An underwater crawler's track motor needs a dry housing that also fixes it to the gear case; two per vehicle, 80 a year, with 0.8 MPa of sea water outside. The gear motor is 36 across and reaches 115 back from its front face, plug included. That face has a 22 mm pilot, 2.5 high, and four M3 threads on a 14 mm radius. It must sit 8.5 inside the end face of the gear case, whose bore is 46 and 15 deep, with four M3 threads 12 up and down and 24 to each side of the axis. A bearing sleeve in that bore ends 4.1 ahead of the motor's face and must be kept in. A tail cap with 40 and 42 mm spigots enters the far end 15.5 deep, held by two radial M3 screws 4 from the edge. Side plates stand 32 from the axis. The motor gives 3 N m, 6 at peak.

The motor, the gear case and the cap all centre on one axis, so the can is turned from 6061 bar and hard anodised. Its 40.1 bore and stepped mouth fit the tail cap.

A 4 mm floor carries the motor. Its 22.1 hole takes the pilot, and four countersunk screws sit flush, because the floor's front face stops 0.1 short of the bearing sleeve and keeps it in. At 6 N m each of these screws sees 6 / (4 × 0.014) = 107 N.

A spigot with an O-ring groove seals in the gear case. Behind it a flange, 62 across and 5 thick, takes the four case screws and leaves 1 mm to each side plate.

The length of 137.5 behind the motor's face leaves about 7 between the motor's plug and the cap for wires. Between its ends the outside is waisted from 46 to 43.5, which saves about 48 g. The 1.7 mm wall there sees 0.8 × 21.75 / 1.7 = 10 MPa.

CAD program (FreeCAD, mm):

```python
"""Motor can."""

import math
import FreeCAD as App
import Part
from FreeCAD import Vector

CLEAR = {2: 2.4, 3: 3.4, 4: 4.5, 5: 5.5, 6: 6.6}  # ISO 273, medium
ANODIC = 0.04
CLOSE_PLAY = 0.06
SIGNS = (1, -1)


def polar(radius, degrees):
    return radius * math.cos(math.radians(degrees)), radius * math.sin(math.radians(degrees))


def spigot(bore, play=CLOSE_PLAY):
    return bore - play - 2 * ANODIC


POD_D = 46
POD_BORE = 40.1
POD_WALL = 10
TAIL_STEP = 42
TAIL_SCREW_Z = 4
TAIL_MOUTH = [(TAIL_STEP, 0), (TAIL_STEP, 8), (POD_BORE + 1, 8), (POD_BORE, 9.5)]  # z from the open end
MOTOR_X, CAN_WALL, CAN_FLANGE, CAN_L = 53.5, 4, 5, 137.5
CASE_END = 62
CAN_SEAT, CAN_WAIST = MOTOR_X - CASE_END, (43.5, 12 - CAN_L, -20)  # diameter, from, to: it buckles at 100 bar
CAN_OUTSIDE = [(POD_D, -CAN_L, 0.3), (POD_D, CAN_WAIST[1]), (CAN_WAIST[0], CAN_WAIST[1] + 4), (CAN_WAIST[0], CAN_WAIST[2] - 4), (POD_D, CAN_WAIST[2]),
               (POD_D, CAN_SEAT - CAN_FLANGE), (62, CAN_SEAT - CAN_FLANGE, 0.5), (62, CAN_SEAT, 0.3), (spigot(POD_D), CAN_SEAT), (spigot(POD_D), CAN_WALL, 0.6)]
CAN_INSIDE = [*[(d, z - CAN_L) for d, z in TAIL_MOUTH], (POD_BORE, 0), (22.1, 0), (22.1, CAN_WALL, 0.3)]
CAN_GROOVE = (43.6, -3, -0.9)
CAN_SCREWS = [(sx * 24, sy * 12) for sx in SIGNS for sy in SIGNS]
MOTOR_SCREWS, MOTOR_SINK = [polar(14, 45 + 90 * k) for k in range(4)], 6.8
CAN_TAIL_HOLES = [(Vector(0, s * POD_D / 2, TAIL_SCREW_Z - CAN_L), Vector(0, -s, 0)) for s in SIGNS]  # start, way in


def bevelled(outline, bore=False):
    """A turned outline (diameter, z, chamfer), rising in z, as points on XZ with its chamfers drawn."""
    points = [Vector(p[0] / 2, 0, p[1]) for p in outline]
    inward = Vector(1 if bore else -1, 0, 0)
    out = []
    for k, corner in enumerate(points):
        if len(outline[k]) < 3:
            out.append(corner)
            continue
        before = (points[k - 1] - corner).normalize() if k else inward
        after = (points[k + 1] - corner).normalize() if k + 1 < len(points) else inward
        out += [corner + before * outline[k][2], corner + after * outline[k][2]]
    return out


def half_section(outside, inside):
    """The half section of a turned piece."""
    points = [*bevelled(outside), *reversed(bevelled(inside, True))]
    return Part.Face(Part.makePolygon([*points, points[0]]))


def groove(root, low, high):
    """The ring to cut for a groove (root diameter, from z, to z)."""
    ring = Part.makeCylinder(root / 2 + 4, high - low, Vector(0, 0, low))
    return ring.cut(Part.makeCylinder(root / 2, high - low, Vector(0, 0, low)))


can = half_section(CAN_OUTSIDE, CAN_INSIDE).revolve(Vector(0, 0, 0), Vector(0, 0, 1), 360)
can = can.cut(groove(*CAN_GROOVE))

for start, way in CAN_TAIL_HOLES:
    can = can.cut(Part.makeCylinder(CLEAR[3] / 2, POD_WALL, start, way))

for x, y in CAN_SCREWS:
    can = can.cut(Part.makeCylinder(CLEAR[3] / 2, CAN_FLANGE + 2, Vector(x, y, CAN_SEAT - CAN_FLANGE - 1)))

sink_depth = (MOTOR_SINK - CLEAR[3]) / 2  # 90 degree countersink
for x, y in MOTOR_SCREWS:
    hole = Part.makeCylinder(CLEAR[3] / 2, CAN_WALL + 1, Vector(x, y, -1))
    sink = Part.makeCone(CLEAR[3] / 2, MOTOR_SINK / 2, sink_depth, Vector(x, y, CAN_WALL - sink_depth))
    can = can.cut(hole.fuse(sink))

result = can.removeSplitter()
Part.show(result)
```
